- Encloses the strain-wave gear of a robot's wrist or neck drive, and ties its output bearing to its motor.
- Positions run along the axis from the front face, z toward the motor.
- Bearing, 36 mm outside: its last 2 mm sit in this part and must be backed endwise.
- Ring nut, 30 mm across, turning: z = 2 to 6.5.
- Flexing gear cup, 35 mm across, turning: z = 7.4 to 28.5.
- Fixed gear ring, 50 mm across: z = 22.5 to 28.5. A 3 mm pin through it, on a 44 mm circle at 22.5°, stands 5 mm out of its front.
- Motor housing: flange face at z = 30.5, with a 50 mm spigot 2 mm long that must clamp the gear ring.
- Four M3 screws pass through on the 44 mm circle, at 0°, 90°, 180° and 270°.
- Peak torque 35 N m, tilt 35 N m.
- Yearly need: three.

Everything inside shares one axis, so this is a turned part in 6061-T6, bored from both ends.

A lip of 31 mm bore does two jobs. It backs the bearing's outer ring by 2.5 mm, and it passes the ring nut with 0.5 mm all round. It stops 0.9 mm short of the gear cup. From there the bore opens to 38 mm, which gives the flexing cup 1.5 mm on each side.

The gear ring sits in a 50 mm seat against a floor at 22.5 mm, where the pin's hole is 5 mm deep. I stop the housing at 30.3 mm, 0.2 mm short of the motor's flange, so the screws clamp the ring and not the rims.

An outside of 54 mm leaves 2 mm over the gear ring and 8 mm ahead of it, where the screws pass. Four shallow grooves run round the outside.

The model, in CadQuery:

```python
"""Small gear housing."""

from math import cos, radians, sin
import cadquery as cq

CLEAR = 3.4
LEAD_IN = 0.5
NIP = 0.2  # the gap that is left between two flanges whose screws must clamp a ring
DOWEL_LEAD_IN = 0.3
od = 54
bearing = 36
hub_out = 3
ring, ring_t = 50, 6
cup, cup_l = 35, 23.5
stack_n, stack_circle = 4, 44
dowel, dowel_l, dowel_at = 3, 16, 22.5
SPIGOT = 2
HOUSING_LIP = 4.5
GROOVE = (1.5, 0.8)
GROOVES = (3, 8, 13, 18)

floor = SPIGOT + hub_out + cup_l - ring_t
# Short of the motor's flange, whose spigot then clamps the rigid ring.
length = floor + ring_t + SPIGOT - NIP

# Bearing pilot, lip round the ring nut, room for the flexspline, and the seat of the rigid ring and the motor housing.
pilot_r = bearing / 2
lip_r = (bearing - 5) / 2
room_r = (cup + 3) / 2
seat_r = ring / 2
lip_top = SPIGOT + HOUSING_LIP

# Half the section, its outside corners broken.
housing = (
    cq.Workplane("XZ")
    .polyline([
        (pilot_r + LEAD_IN, 0),
        (od / 2 - LEAD_IN, 0),
        (od / 2, LEAD_IN),
        (od / 2, length - LEAD_IN),
        (od / 2 - LEAD_IN, length),
        (seat_r + LEAD_IN, length),
        (seat_r, length - LEAD_IN),
        (seat_r, floor),
        (room_r + LEAD_IN, floor),
        (room_r, floor - LEAD_IN),
        (room_r, lip_top),
        (lip_r + LEAD_IN, lip_top),
        (lip_r, lip_top - LEAD_IN),
        (lip_r, SPIGOT + LEAD_IN),
        (lip_r + LEAD_IN, SPIGOT),
        (pilot_r, SPIGOT),
        (pilot_r, LEAD_IN),
    ])
    .close()
    .revolve(360, (0, 0), (0, 1))
)

for z in GROOVES:
    groove = (
        cq.Workplane("XY", origin=(0, 0, z))
        .circle(od / 2 + 1)
        .circle(od / 2 - GROOVE[1])
        .extrude(GROOVE[0])
    )
    housing = housing.cut(groove)

housing = (
    housing.copyWorkplane(cq.Workplane("XY", origin=(0, 0, length)))
    .polarArray(stack_circle / 2, 0, 360, stack_n)
    .hole(CLEAR)
)

# One diamond dowel passes the rigid ring into both housings. Reamed, with a lead-in.
turn = radians(dowel_at)
housing = (
    housing.copyWorkplane(cq.Workplane("XY", origin=(0, 0, floor)))
    .pushPoints([(stack_circle / 2 * cos(turn), stack_circle / 2 * sin(turn))])
    .cskHole(dowel, dowel + 2 * DOWEL_LEAD_IN, 90, depth=(dowel_l - ring_t) / 2)
)

result = housing
```
